Three fans cool the power electronics in a flat steel case. They need a bulkhead that carries them and keeps the blown air from flowing back round them.

- The case is 441 mm wide inside. From its floor it is 127 mm to the underside of two lips, which reach 16 mm inward along the walls, and 129 to the lid.
- Each fan is 120 mm square and 38 deep, has a throat of 116 mm, weighs 0.33 kg and is held by M4 x 45 screws on a 105 mm square. The screws go in from the fan's side, and nobody should have to hold nuts in front.
- All three stand side by side across the case's middle.
- A wiring loom passes beside the left-hand fan, 107 mm above the case's floor, through a grommet that needs a 24 mm hole in 3 mm sheet and is 30 mm across.
- We build 40 cases a year, without press dies.

A flat plate of 3 mm DC01, laser-cut and later welded into the case and painted with it, is all this needs.

It measures 440 x 126.5 mm and stands on the case's floor, with 0.5 mm of play at each wall and under the lips. A plate of the full 441 x 127 mm would have no play, and would jam if the folded case came out a little tight.

Between the lips a slit of 2.5 mm stays open below the lid. That is about 409 x 2.5 = 1 020 mm². With the gaps at the walls and under the lips it comes to about 1 170 mm², under 4% of the three throats' 31 700 mm², so little air flows back.

The fans have a pitch of 125 mm, which leaves 5 mm between their housings and 9 mm of steel between the 116 mm throats. The outer housings end 185 mm from the middle. The 24 mm loom hole sits at 203 mm, so its 30 mm grommet clears the fan by 3 mm and the case wall by 2.5 mm.

The twelve fan holes are tapped M4 in the plate itself, so no nuts are needed. At a pitch of 0.7 mm, 3 mm gives four turns of thread, enough for fans of 0.33 kg.

The part in FreeCAD (millimetres):

```python
"""Fan wall, as it stands in the case: x from the case's middle, y backward from the back of its front panel,
z up from its underside, which lies 2 below the floor's inner face."""

import FreeCAD as App
import Part
from FreeCAD import Vector

BOTH = (-1, 1)


def corners(a, b):
    """The four corners of a rectangle a by b about its middle."""
    return [(u * a / 2, v * b / 2) for u in BOTH for v in BOTH]


SHEET = 1.5
PLATE = 3
SUPPLY = (445, 736, 132.5)
CASE_T = 2
CASE_TOP = SUPPLY[2] - SHEET
CASE_HALF = SUPPLY[0] / 2 - CASE_T  # to the inside of a wall
FAN_WALL_Y, CASE_FAN, CASE_FAN_SCREWS, CASE_FAN_XS, CASE_FAN_Z = 70, (120, 38, 116), 105, (-125, 0, 125), 65  # size, depth and throat of a fan
LOOM_X, LOOM_Z, LOOM_HOLE = -203, 109, 24
FAN_WALL_PLAY = 0.5  # at each wall and under the lips, so that the plate goes into the folded case


def drill(points, way, d, depth):
    return [Part.makeCylinder(d / 2, depth, Vector(*point), way) for point in points]


def spots(places, points):
    """Where these points of a part lie when it stands at each of the places."""
    return [(x + u, y, z + v) for x, y, z in places for u, v in points]


CASE_FANS = [(x, FAN_WALL_Y, CASE_FAN_Z) for x in CASE_FAN_XS]
BACK = Vector(0, -1, 0)

wall = Part.makeBox(2 * (CASE_HALF - FAN_WALL_PLAY), PLATE, CASE_TOP - 2 * CASE_T - FAN_WALL_PLAY, Vector(FAN_WALL_PLAY - CASE_HALF, FAN_WALL_Y - PLATE, CASE_T))
wall = wall.makeFillet(2 * CASE_T, [e for e in wall.Edges if abs(e.Length - PLATE) < 1e-6])

holes = drill(CASE_FANS, BACK, CASE_FAN[2], PLATE)
holes += drill(spots(CASE_FANS, corners(CASE_FAN_SCREWS, CASE_FAN_SCREWS)), BACK, 4, PLATE)
holes += drill([(LOOM_X, FAN_WALL_Y, LOOM_Z)], BACK, LOOM_HOLE, PLATE)

result = wall.cut(holes)
Part.show(result)
```
